We need a small trim ring that frames the nose lamp of a toy quadcopter and steadies it. The origin lies on the lamp's axis, where it crosses the outer face of the nose; the axis points straight ahead.

The nose wall is 0.8 mm thick and leans back 21 degrees from square to the axis. Its hole runs along the axis and is 4.7 mm across. The lamp is a 3.0 mm LED that stands 3.7 mm out of a 3.8 mm collar, whose front sits 2.95 mm behind the origin. It hangs on its own legs, and the ring slides over it from the front together with the nose.

The ring must hide the hole's edge, and stay in after a 1.5 m fall and a child's fingernail. It goes in by hand pressure from outside, without glue. Make 200,000 a year.

A polypropylene moulding is springy enough to snap in. The neck is 4.8 mm across in a 4.7 mm hole, so it presses. A bead 0.12 mm proud locks just behind the 0.8 mm wall. The bead leans with the wall, so it catches all the way round, and it is low enough to strip from the steel.

The bore is 3.15 mm, which slips over the LED with 0.15 mm of play. The neck is 2.8 mm long and so stops 0.15 mm short of the LED's collar. Chamfers at its end guide it over the lamp and into the hole.

The flange is 6 mm across and lies flat on the leaning nose. The hole shows there as an oval 5.0 mm tall, which the flange covers by almost 0.5 mm. The piece is drawn from the mould along its neck, so the flange's edge tapers 25 degrees: 21 for the lean and 4 for draft.

The part in CadQuery (millimetres):

```python
"""Lamp bezel."""

import math
import cadquery as cq

WALL = 0.8  # of the nose
NOSE_LEAN = 21
BEZEL_D = 6
BEZEL_H = 0.8
BEZEL_NECK_D = 4.8
BEZEL_NECK_L = 2.8
LED_D = 3
BEZEL_BEAD, LED_PLAY = 0.12, 0.15
BEZEL_FACE = cq.Plane(
    origin=(0, 0, 0),
    xDir=(1, 0, 0),
    normal=(0, -math.sin(math.radians(NOSE_LEAN)), math.cos(math.radians(NOSE_LEAN))),
)  # the flange leans with the nose, while the lamp shines straight ahead


def make_lamp_bezel():
    """The middle of the flange's back is the origin. The bore slips over the dome of a 3 mm LED."""
    bore, neck, slant = (LED_D + LED_PLAY) / 2, BEZEL_NECK_D / 2, 1 / math.cos(math.radians(NOSE_LEAN))
    bezel = turned((0, -BEZEL_NECK_L), (neck - 0.3, -BEZEL_NECK_L), (neck, 0.3 - BEZEL_NECK_L), (neck, 2), (0, 2))
    bezel = bezel.cut(cq.Workplane(BEZEL_FACE).circle(BEZEL_D).extrude(BEZEL_D))
    flange = cq.Workplane(BEZEL_FACE).circle(BEZEL_D / 2).extrude(BEZEL_H, taper=NOSE_LEAN + 4)
    sections = []
    for depth, r in ((WALL + 0.05, neck - 0.02), (WALL + 0.2, neck + BEZEL_BEAD), (WALL + 0.6, neck - 0.02)):  # a bead locks behind the nose's wall
        plane = cq.Plane(origin=(0, 0, -depth * slant), xDir=(1, 0, 0), normal=BEZEL_FACE.zDir)
        sections.append(cq.Workplane(plane).ellipse(r, r * slant).val())
    bead = cq.Workplane(obj=cq.Solid.makeLoft(sections, True))
    hollow = turned((0, -BEZEL_NECK_L), (bore + 0.15, -BEZEL_NECK_L), (bore, 0.3 - BEZEL_NECK_L), (bore, 0), (bore + 0.1, 2), (0, 2))
    return bezel.union(flange).union(bead).cut(hollow)


def turned(*points):
    return cq.Workplane("XZ").polyline(points).close().revolve(360, (0, 0, 0), (0, 1, 0))


result = make_lamp_bezel()
```
